An energy chain 145 mm wide and ten supply lines lie along the middle of a robot track and need a channel that guides them and keeps them off the floor. The channel rests on welded cross tubes at 0 and ±750 mm from the track's middle, each 102 mm wide, the outer two with an M6 thread on the chain's centreline, and covers 1,100 mm to either side, where the next channels begin. The chain's fixed end and a cable clamp are screwed through it into the middle tube with M6 screws, 22 mm before and behind the middle and 90 and 144 mm apart. The lines come up from the floor near there. Parts of the carriage pass 115 mm above the tubes. Spatter falls on it; 60 a year.

A plain U of 1.9 mm DC01 sheet does the job: laser-cut, folded twice and powder coated. It is 195 mm wide outside, which leaves the chain about 23 mm on each side, and 109 mm high, so the carriage's parts pass 6 mm above its edges. At 2,198 mm long it leaves a 2 mm gap to its neighbours.

The lines enter through a 150 mm square opening with 15 mm corners, centred 200 mm from the middle. It spans 125 to 275 mm and so clears the tube under the chain's end. The round corners take a rubber edging.

All six screw holes are slots, 14 x 6.6 mm, running lengthwise. The cross tubes are welded and don't stand exactly on pitch, and the slots take up that error.

The part in FreeCAD (millimetres):

```python
"""Middle trough."""

import FreeCAD as App
import Part
from FreeCAD import Vector

CLEARANCE = {3: 3.4, 4: 4.5, 5: 5.5, 6: 6.6, 8: 9, 10: 11, 12: 13.5, 16: 17.5}  # ISO 273, medium


def row(pitch, count):
    return [(k - (count - 1) / 2) * pitch for k in range(count)]


SHEET_T, BEND_R = 1.9, 2
COVER_GAP = 2
TROUGH_W = 195
TROUGH_H = 109
TROUGH_L = 2200
TROUGH_SLOT = 150
TROUGH_SLOT_Y, TROUGH_SLOT_R = 200, 15  # the supply lines rise here
TROUGH_SCREW_SLOT = 14  # takes up the welding tolerance of the cross tubes
TROUGH_SCREW_Y = (-3000, -1500, -750, 750, 1500, 3000)
CHAIN_END = 22
CHAIN_END_SPOTS = [(x, -CHAIN_END) for x in row(90, 2)] + [(x, CHAIN_END) for x in row(144, 2)]


def trough_holes(middle):
    return [(y - middle, 0) for y in TROUGH_SCREW_Y if abs(y - middle) < TROUGH_L / 2]


def middle_trough_holes():
    """Its own screws, and those of the chain's fixed end."""
    return trough_holes(0) + [(y, -x) for x, y in CHAIN_END_SPOTS]


def rounded_block(length, width, z0, radius):
    """A block from z0 up to TROUGH_H, with its two long bottom edges rounded."""
    block = Part.makeBox(length, width, TROUGH_H - z0, Vector(-length / 2, -width / 2, z0))
    edges = [e for e in block.Edges if e.CenterOfMass.z < z0 + 0.01 and e.BoundBox.XLength > length / 2]
    return block.makeFillet(radius, edges)


def trough_channel():
    length = TROUGH_L - COVER_GAP
    outside = rounded_block(length, TROUGH_W, 0, BEND_R + SHEET_T)
    inside = rounded_block(length, TROUGH_W - 2 * SHEET_T, SHEET_T, BEND_R)
    return outside.cut(inside)


def trough_slot():
    corner = Vector(TROUGH_SLOT_Y - TROUGH_SLOT / 2, -TROUGH_SLOT / 2, 0)
    slot = Part.makeBox(TROUGH_SLOT, TROUGH_SLOT, SHEET_T, corner)
    return slot.makeFillet(TROUGH_SLOT_R, [e for e in slot.Edges if e.BoundBox.ZLength > SHEET_T / 2])


def screw_slot(x, y):
    r = CLEARANCE[6] / 2
    end = TROUGH_SCREW_SLOT / 2
    a, b = Vector(x - end + r, y - r, 0), Vector(x + end - r, y - r, 0)
    c, d = Vector(x + end - r, y + r, 0), Vector(x - end + r, y + r, 0)
    outline = Part.Wire([
        Part.LineSegment(a, b).toShape(),
        Part.Arc(b, Vector(x + end, y, 0), c).toShape(),
        Part.LineSegment(c, d).toShape(),
        Part.Arc(d, Vector(x - end, y, 0), a).toShape(),
    ])
    return Part.Face(outline).extrude(Vector(0, 0, SHEET_T))


part = trough_channel()
part = part.cut(trough_slot())
for x, y in middle_trough_holes():
    part = part.cut(screw_slot(x, y))

result = part.removeSplitter()
Part.show(result)
```
